In a compact gear train, one gear turns on a fixed pin and must not drift upward into a wheel that overlaps it. A part is needed to fill the height above that gear.

- Pin: Ø3, hardened.
- Height from the gear's upper face to the steel shim above it: 5.1 mm. Leave 0.3 to 0.5 mm of this as float.
- Shim: Ø6 outside.
- The overlapping wheel's teeth pass 4.5 mm from the pin's axis.
- Load: the gear's weight and slight thrust from its straight teeth. The gear turns at up to 1,400 rpm.
- Greased, indoors. 10,000 a year.

Almost no force acts here, but the ends rub on a steel gear and a steel shim. Brass runs well against both and is quick to turn, and the ring comes off the bar in one chucking.

A length of 4.7 mm leaves 0.4 mm of float. The bore of 3.1 mm turns freely on the pin. At 5.5 mm outside, the ring stays within the shim and clears the passing teeth by about 1.75 mm. The outer edges have 0.3 mm chamfers.

The model, in build123d:

```python
"""Gear spacer."""

from build123d import *

UP = (Align.CENTER, Align.CENTER, Align.MIN)
LOWER_H, UPPER_H = 8, 8.4
WALL = 2
SEAM_Z = 45.3  # the housing's seam; it cancels out of the spacer's length
LEAD_IN = 0.3
BOTTOM_Z, TOP_Z = SEAM_Z - LOWER_H, SEAM_Z + UPPER_H
FLOOR_Z, CEILING_Z = BOTTOM_Z + WALL, TOP_Z - WALL
SHIM_T, END_FLOAT = 0.5, 0.4  # the float allows for the spread of the housing's cast floor and ceiling and of the sintered gear's length
STACK_H = CEILING_Z - FLOOR_Z - 2 * SHIM_T - END_FLOAT
WHEEL_W = {1: 2.5, 2: 2.5, 3: 4, 4: 6.5}
PINION_L = {1: 3.8, 2: STACK_H - WHEEL_W[2], 3: STACK_H - WHEEL_W[3]}
SPACER_D, SPACER_BORE, SPACER_L = 5.5, 3.1, STACK_H - PINION_L[1] - WHEEL_W[1]

with BuildPart() as spacer:
    Cylinder(SPACER_D / 2, SPACER_L, align=UP)
    chamfer(spacer.edges().filter_by(GeomType.CIRCLE), LEAD_IN)
    Cylinder(SPACER_BORE / 2, SPACER_L, align=UP, mode=Mode.SUBTRACT)

result = spacer.part
```
